- Middle body of a positioning drive; carries gears and motor, and keeps grease from electronics.
- Datum: output shaft axis; x toward the nose, z from the drive's front face. Millimetres.
- Cover at z 14, rear housing at z 39.5; shared outline 50 wide, nose radius 18, rear x −88.5.
- Pins: 3 at (−48.95, −3.76), 4 at (−36.70, 8.03) and (−21.6, 0); thrust faces z 31.1, 32.3, 32.3. Peak 420 N.
- Output wheel: 28.8 across, to z 31.7.
- Motor (−64.5, 0): 40 across, pilot 14, face z 36, three M3 evenly on 22 circle.
- Shaft seal: 28 across, z 35–39.
- M3 cover screws: (−50, ±21), (−9.2, ±16.4), (−83.7, 0); rear: (−16, ±17.2), (−78.6, ±19.3).
- Dowels, 3: (−84.3, 21.2), (−20.5, −21.6); rear, y reversed.
- Sensor board: z 39.5, M2.5 at (−40, −6), (−28.5, 16).
- Rear cap: M2.5, y ±17.5, z 19.
- Earth tab: x 20.2, y 2.5, z 30.4, 0.8 thick; M4 × 5 screw with sealing patch.
- IP54; 3,000 yearly.

Two rooms back to back, with precise seats in the wall between them, suit a die casting milled from both seams. I choose zinc because it lets me draft the gear chamber at only 1.4°: the 28.8 mm wheel then clears the nose wall by about 0.65 mm at its rear, where 3° would leave 0.14 mm.

The inner wall is cast 3.4 mm thick and milled to 3 mm under the motor, from z 33 to 36. Bosses raise the thrust faces and deepen the blind pin holes. The 4 mm pins sit 4.5 mm deep, so 420 N presses on the zinc with 420 / (4 × 4.5) = 23 MPa. Blind holes also keep the wall tight against grease. A further boss, to z 39, takes the seal.

Screw columns merge into the side walls, outside the rooms. The rear corners are cored out to avoid thick metal. Dowel holes are reamed 0.02 mm tight. At the nose a milled pad takes the earth tab and steps down 2 mm under the blade, so a receptacle can slide on. The tab's M4 hole opens into the gear chamber, so its screw must seal, and stay short: 5 mm clears the output wheel, 8 mm would strike it.

CAD program (build123d, mm):

```python
"""Gear housing."""

from functools import cache
from math import acos, atan2, cos, degrees, dist, hypot, radians, sin, tan
from build123d import *

HALF = 25  # half the width
REAR = -88.5  # seat of the connector cap
RIDGE = -19.5  # where the sides start to slope to the nose
SLOPE = 24
NOSE_R = 18
CORNER_R, RIDGE_R, BLEND_R = 4.5, 3, 12
COVER_SEAM, MID_SEAM = 14, 39.5
GROOVES, GROOVE_X, GROOVE_PITCH = 5, -74.6, 12
GROOVE_W, GROOVE_DEPTH, GROOVE_Z = 5.4, 0.4, (16.5, 75)
WALL = 2.4
STOCK = 0.6  # on the seam faces
SEAT_STOCK = 0.4  # on seats, and on the diameter in bores
ZINC_OUT = 0.6
ZINC_IN = 1.4
ALU_IN = 3
CORE_DRAFT = 2.2
ROOT_R, ROOM_R = 0.8, 1.8  # roots of walls and bosses, upright corners
CORNER_POCKET, CORNER_POCKET_Y, CORNER_POCKET_Z, CORNER_CORE_END = (3.6, 11, 6.5), 17.9, 28, 27.5  # under the cap
LEAD_IN = 0.3
COVER_SCREWS = [(-50, -21), (-50, 21)]
NOSE_SCREWS = [(-9.2, -16.4), (-9.2, 16.4)]
LUG_SCREW = (-83.7, 0)
TIE_SCREWS_NOSE, TIE_SCREWS_REAR = [(-16, -17.2), (-16, 17.2)], [(-78.6, -19.3), (-78.6, 19.3)]
TIE_SCREWS = TIE_SCREWS_NOSE + TIE_SCREWS_REAR
DOWELS = [(-84.3, 21.2), (-20.5, -21.6)]
DOWEL_D = 3
DOWEL_DEPTH = 4.5
BACK_DOWELS = [(x, -y) for x, y in DOWELS]  # of the middle seam
TIGHT = -0.02
REAM_STOCK = 0.2
REAM_RUNOUT = 0.6
M3_CLEAR, M3_SINK, M3_THREAD = 3.4, 6, 8
M25_THREAD = 5.8
BOARD_THREAD = 5.1
PITCH = {2.5: 0.45, 3: 0.5, 4: 0.7, 6: 1}
STAGES = {1: (0.4, 16, 64, 0.3), 2: (0.5, 17, 51, 0.4), 3: (0.6, 17, 40, 0.4), 4: (0.8, 20, 34, 0)}  # module, pinion, wheel, shift
PIN_D = {1: 3, 2: 4, 3: 4}
PIN_END = {1: 34.2, 2: 36.8, 3: 36.8}  # floors of the blind holes that the pins are pressed into
WALL_PAD = {1: 31.1, 2: 32.3, 3: 32.3}
PAD_D = 8.4
INNER_WALL, WALL_BOSS_Z = (33, 36), 39
MOTOR_AT, SECOND_PIN_ANGLE = (-64.5, 0), 152
MOTOR_D = 40
MOTOR_PILOT = 14
MOTOR_PCD = 22
WALL_SEAL_D, WALL_SEAL_W, WALL_SEAL_BOSS_R = 28, 4, 16.2  # keeps the grease in the gear chamber
SHAFT_HOLE = 23
CAP_Z = 44.5
CAP_SCREW_X = 25.5
CAP_SCREW_Y = 17.5
NOSE_TAB_Y = 2.5
NOSE_TAB_Z = 30.4
NOSE_TAB_TURN = 28
NOSE_PAD_X = 20.2
NOSE_PAD_W = 8
NOSE_PAD_END, NOSE_PAD_STEP = 5, 2  # the pad ends under the foot, and leaves the whole blade free for a receptacle
SENSOR_SCREWS = [(-40, -6), (-28.5, 16)]
SHAFT = (0, 0)


def centres(stage):
    module, pinion, wheel, _ = STAGES[stage]
    return module * (pinion + wheel) / 2


def toward(point, length, angle):
    return (point[0] + length * cos(radians(angle)), point[1] + length * sin(radians(angle)))


def bearing_of(a, b):
    return degrees(atan2(b[1] - a[1], b[0] - a[0]))


def between(a, to_a, b, to_b):
    """The point at given distances from a and b."""
    d = dist(a, b)
    return toward(a, to_a, bearing_of(a, b) + degrees(acos((to_a**2 + d**2 - to_b**2) / (2 * to_a * d))))


AXIS = {0: MOTOR_AT, 4: SHAFT, 3: toward(SHAFT, centres(4), 180)}  # stage n goes from axis n - 1 to axis n
AXIS[2] = toward(AXIS[3], centres(3), SECOND_PIN_ANGLE)
AXIS[1] = between(AXIS[2], centres(2), AXIS[0], centres(1))
PINS = [AXIS[n] for n in PIN_D]
MOTOR_SCREWS = [toward(MOTOR_AT, MOTOR_PCD / 2, bearing_of(MOTOR_AT, AXIS[1]) + a) for a in (60, 180, 300)]
WALL_SEAL = WALL_BOSS_Z - WALL_SEAL_W


def outline(inset=0.0, rear=REAR):
    """The housing's section, inset from what it is at the middle seam."""
    half, nose = HALF - inset, NOSE_R - inset
    ridge = RIDGE - inset * tan(radians(SLOPE / 2))
    foot = ridge + (half - nose) / tan(radians(SLOPE))
    side = [(0, nose), (foot, nose), (ridge, half), (rear + inset, half)]
    with BuildSketch() as section:
        with BuildLine():
            Polyline(*side, *[(x, -y) for x, y in reversed(side)])
            ThreePointArc((0, -nose), (nose, 0), (0, nose))
        make_face()
        for x, r in ((foot, BLEND_R + inset), (ridge, RIDGE_R), (rear + inset, max(CORNER_R - inset, ROOM_R + 0.2))):
            fillet([v for v in section.vertices() if abs(v.X - x) < 1e-4], r)
    return section.face()


def panel(x0, x1, y0, y1, r=0.0):
    with BuildSketch() as plate:
        with Locations(((x0 + x1) / 2, (y0 + y1) / 2)):
            RectangleRounded(abs(x1 - x0), abs(y1 - y0), r) if r else Rectangle(abs(x1 - x0), abs(y1 - y0))
    return plate.face()


def disc(at, r):
    with BuildSketch() as shape:
        with Locations(at):
            Circle(r)
    return shape.face()


def column(at, angle, r):
    """A screw column that runs into the wall which lies toward angle."""
    with BuildSketch() as shape:
        with Locations(toward(at, 5, angle)):
            SlotCenterToCenter(10, 2 * r, rotation=angle)
    return shape.face()


def outward(at):
    """The way to the nearest side wall."""
    return (90 - SLOPE * (at[0] > RIDGE)) * (1 if at[1] > 0 else -1)


def room(section, *standing):
    """A section less what stands in it, with round corners."""
    with BuildSketch() as shape:
        add(section)
        add(standing, mode=Mode.SUBTRACT)
        offset(amount=-ROOM_R)
        offset(amount=ROOM_R + 1)
        offset(amount=-1)
    return shape.faces().sort_by(SortBy.AREA)[-1]


def drafted(face, z0, z1, angle, edge=0.0):
    """A prism that narrows from z0 to z1; edge rounds its small end."""
    solid = Solid.extrude(face, (0, 0, abs(z1 - z0)))
    if angle:
        solid = solid.draft(solid.faces().filter_by(Plane.XY, reverse=True), Plane.XY, angle)
    if edge:
        solid = solid.fillet(edge, solid.faces().sort_by(Axis.Z)[-1].edges())
    return (solid if z1 > z0 else solid.mirror(Plane.XY)).moved(Location((0, 0, z0)))


def turned(*points):
    """A solid of revolution about Z through (r, z) or (r, z, fillet)."""
    with BuildPart() as part:
        with BuildSketch(Plane.XZ) as section:
            with BuildLine():
                Polyline(*[p[:2] for p in points], close=True)
            make_face()
            for r, z, radius in (p for p in points if len(p) > 2):
                fillet(section.vertices().sort_by_distance((r, z, 0))[0], radius)
        revolve(axis=Axis.Z)
    return part.part


def at_each(points, solid, mode=Mode.ADD):
    with Locations(*points):
        add(solid, mode=mode)


def bosses(points, d, root, top, draft, radius=ROOT_R):
    """Drafted bosses, d across at the top, with a fillet at the root."""
    way = 1 if top > root else -1
    foot = d / 2 + abs(top - root) * tan(radians(draft))
    under, rim = root - way * 0.5, foot + radius + 0.1
    at_each(points, turned((0, under), (rim, under), (rim, root), (foot, root, radius), (d / 2, top), (0, top)))


def cored(points, d, mouth, floor, draft=CORE_DRAFT):
    """Tapered cast holes, d across at the mouth."""
    at_each(points, turned((0, mouth), (d / 2, mouth), (d / 2 - abs(floor - mouth) * tan(radians(draft)), floor), (0, floor)), Mode.SUBTRACT)


def hole_shape(d, mouth, floor, sink=0.0):
    way, edge = (1 if floor > mouth else -1), (sink - d) / 2
    start = [(sink / 2, mouth), (d / 2, mouth + way * edge)] if sink else [(d / 2, mouth)]
    return turned((0, mouth), *start, (d / 2, floor), (0, floor))


def holes(points, d, mouth, floor, sink=0.0):
    """Machined holes; sink is the diameter of a 90 degree countersink or lead-in."""
    at_each(points, hole_shape(d, mouth, floor, sink), Mode.SUBTRACT)


def fits(points, d, mouth, floor):
    holes(points, d, mouth, floor, round(d, 1) + 2 * LEAD_IN)


def reamed(points, d, mouth, floor):
    """Blind holes for pins; the drill goes on past the reamer."""
    fits(points, d, mouth, floor)
    holes(points, round(d) - REAM_STOCK, mouth, floor + (REAM_RUNOUT if floor > mouth else -REAM_RUNOUT))


def pilot_depth(d, depth):
    """The tap drill goes two pitches past the thread."""
    return depth + 2 * PITCH[d]


def tapped(points, d, mouth, depth):
    """Blind tapped holes; depth has the sign of the way in."""
    way = 1 if depth > 0 else -1
    holes(points, d, mouth, mouth + depth)
    holes(points, d - PITCH[d], mouth, mouth + way * pilot_depth(d, abs(depth)))


def on_rear(y, z):
    """A place on the cap's seat, with its Z pointing into the housing."""
    return Plane((REAR, y, z), x_dir=(0, 1, 0), z_dir=(1, 0, 0)).location


def cap_screw_places(z):
    return [on_rear(side * CAP_SCREW_Y, z) for side in (-1, 1)]


def grooves(z0, depth0, z1, depth1):
    """The five grooves in each side, from z0 to z1."""
    side = lambda z: HALF - abs(z - MID_SEAM) * tan(radians(ZINC_OUT))
    y0, y1, w = side(z0) - depth0, side(z1) - depth1, GROOVE_W / 2 - GROOVE_DEPTH
    with BuildPart() as cutters:
        with BuildSketch(Plane.XY.offset(z0)):
            with Locations(*[(GROOVE_X + k * GROOVE_PITCH, y0) for k in range(GROOVES)]):
                Polygon((-w, 0), (w, 0), (w + 1, 1), (-w - 1, 1), align=None)
        extrude(amount=hypot(y1 - y0, z1 - z0), dir=(0, y1 - y0, z1 - z0))
        mirror(about=Plane.XZ)
    return cutters.part


def ribbed_shell(z0, z1, edge=0.0):
    """The outside of a ribbed housing, drafted from the middle seam; the cap's seat is square to it."""
    with BuildPart() as shell:
        add(drafted(outline(rear=REAR - 0.6), z0, z1, ZINC_OUT, edge))
        split(bisect_by=Plane.YZ.offset(REAR), keep=Keep.TOP)
    return shell.part


def face_off(z0=None, z1=None):
    if z0 is not None:
        split(bisect_by=Plane.XY.offset(z0), keep=Keep.TOP)
    if z1 is not None:
        split(bisect_by=Plane.XY.offset(z1), keep=Keep.BOTTOM)


CAP_SCREW_Z = (CAP_Z - CAP_SCREW_X, CAP_Z + CAP_SCREW_X)
FRONT_SCREWS = COVER_SCREWS + NOSE_SCREWS + [LUG_SCREW]
NOSE_PAD = Plane((NOSE_PAD_X, NOSE_TAB_Y, NOSE_TAB_Z), x_dir=(0, 0, 1), z_dir=(1, 0, 0)).location * Rot(0, 0, NOSE_TAB_TURN)


def corner_blocks(end):
    """What fills the two rear corners for the cap's screws, as far as X = end."""
    return [panel(REAR - 5, end, s * (CAP_SCREW_Y - 3), s * (HALF + 5)) for s in (-1, 1)]


def cap_screw_cores(z):
    return [place * turned((0, 0), (1, 0), (0.77, 5), (0, 5)) for place in cap_screw_places(z)]


def rear_cores():
    """The pockets and the screw holes that are cast into the gear housing under the cap."""
    width, length, depth = CORNER_POCKET
    pocket = drafted(panel(-width / 2, width / 2, -length / 2, length / 2, 1.2), 0, depth, CORE_DRAFT + 0.2, 0.4)
    return [on_rear(side * CORNER_POCKET_Y, CORNER_POCKET_Z) * pocket for side in (-1, 1)] + cap_screw_cores(CAP_SCREW_Z[0])


@cache
def gear_housing_casting():
    front, back = COVER_SEAM - STOCK, MID_SEAM + STOCK
    near, far = INNER_WALL
    tie_columns = [column(p, outward(p), 2.8) for p in TIE_SCREWS]
    with BuildPart() as casting:
        add(ribbed_shell(back, front))
        add(drafted(panel(NOSE_R - WALL, NOSE_PAD_X + SEAT_STOCK, NOSE_TAB_Y - NOSE_PAD_W / 2, NOSE_TAB_Y + NOSE_PAD_W / 2), back, NOSE_TAB_Z - 5, 1))
        fillet(casting.edges(Select.NEW), 0.55)
        add(grooves(back, GROOVE_DEPTH, GROOVE_Z[0], -0.01), mode=Mode.SUBTRACT)
        # gear chamber
        columns = [column(p, outward(p), 2.8) for p in COVER_SCREWS + NOSE_SCREWS] + [column(LUG_SCREW, 180, 2.8)]
        chamber = room(outline(WALL + 0.1), *columns, *tie_columns, column(DOWELS[1], -90, 2.8), *corner_blocks(-78))
        add(drafted(chamber, front, near, ZINC_IN, ROOT_R), mode=Mode.SUBTRACT)
        for n, pad in WALL_PAD.items():
            bosses([AXIS[n]], PAD_D, near, pad - SEAT_STOCK, 10, 0.4)
        bosses(SENSOR_SCREWS, 4.5, near, near - 1.2, 10, 0.4)
        # motor side
        tray = room(outline(WALL), *tie_columns, column(BACK_DOWELS[1], 90, 2.8), *corner_blocks(-81.3))
        add(drafted(tray, back, WALL_BOSS_Z, ALU_IN), mode=Mode.SUBTRACT)
        seal_boss = [disc(SHAFT, WALL_SEAL_BOSS_R), column(PINS[2], 0, 3.5)]
        add(drafted(room(offset(tray, -0.2, mode=Mode.PRIVATE), *seal_boss), WALL_BOSS_Z, far + SEAT_STOCK, ALU_IN, 0.4), mode=Mode.SUBTRACT)
        bosses(SENSOR_SCREWS, 5.5, far + SEAT_STOCK, back, ALU_IN, 0.4)
        bosses([PINS[1]], 7, far + SEAT_STOCK, WALL_BOSS_Z, ALU_IN, 0.4)
        # cored holes
        add(drafted(disc(SHAFT, (WALL_SEAL_D - SEAT_STOCK) / 2), WALL_BOSS_Z, WALL_SEAL + SEAT_STOCK, 3, 0.4), mode=Mode.SUBTRACT)
        cored([SHAFT], SHAFT_HOLE + 0.2, WALL_SEAL + SEAT_STOCK, near, 2.4)
        cored([MOTOR_AT], MOTOR_PILOT - SEAT_STOCK, far + SEAT_STOCK, near, 3)
        cored(FRONT_SCREWS, 2.2, front, COVER_SEAM + 6)
        cored(TIE_SCREWS, 2.2, back, MID_SEAM - 6)
        for n in (2, 3):
            cored([AXIS[n]], 3.5, WALL_PAD[n] - SEAT_STOCK, PIN_END[n], 3)
        # the rear corners are cored out
        cored(TIE_SCREWS_REAR, 3.6, front, CORNER_CORE_END)
        for (x, y), mouth, floor in ((DOWELS[0], front, COVER_SEAM + DOWEL_DEPTH), (BACK_DOWELS[0], back, MID_SEAM - DOWEL_DEPTH)):
            cored([(x, y)], DOWEL_D - 0.4, mouth, floor, 2.6)
            cored([(x, -y)], DOWEL_D, mouth, floor, 2.6)
        add(rear_cores(), mode=Mode.SUBTRACT)
    return casting.part


near, far = INNER_WALL
with BuildPart() as housing:
    add(gear_housing_casting())
    face_off(COVER_SEAM, MID_SEAM)
    # gear side
    for n, d in PIN_D.items():
        holes([AXIS[n]], 10, WALL_PAD[n] - 1, WALL_PAD[n])
        reamed([AXIS[n]], d + TIGHT, WALL_PAD[n], PIN_END[n])
    holes([MOTOR_AT], MOTOR_PILOT, near - 0.1, far)
    holes(MOTOR_SCREWS, M3_CLEAR, near, far + 1, M3_SINK)
    reamed(DOWELS, DOWEL_D + TIGHT, COVER_SEAM, COVER_SEAM + DOWEL_DEPTH)
    tapped(FRONT_SCREWS, 3, COVER_SEAM, M3_THREAD)
    # motor side
    holes([MOTOR_AT], MOTOR_D + 1, MID_SEAM, far)
    fits([MOTOR_AT], MOTOR_PILOT, far, near)
    reamed(BACK_DOWELS, DOWEL_D + TIGHT, MID_SEAM, MID_SEAM - DOWEL_DEPTH)
    tapped(TIE_SCREWS, 3, MID_SEAM, -M3_THREAD)
    fits([SHAFT], WALL_SEAL_D, WALL_BOSS_Z, WALL_SEAL)
    tapped(SENSOR_SCREWS, 2.5, MID_SEAM, -BOARD_THREAD)
    # ends
    tapped(cap_screw_places(CAP_SCREW_Z[0]), 2.5, 0, M25_THREAD)
    split(bisect_by=Plane.YZ.offset(NOSE_PAD_X), keep=Keep.BOTTOM)
    at_each([NOSE_PAD], drafted(panel(NOSE_PAD_END, NOSE_R, -NOSE_PAD_W, NOSE_PAD_W), 0, -NOSE_PAD_STEP, 0), Mode.SUBTRACT)
    holes([NOSE_PAD], 4, 1, NOSE_R - WALL - 1.5 - NOSE_PAD_X)

result = housing.part
```
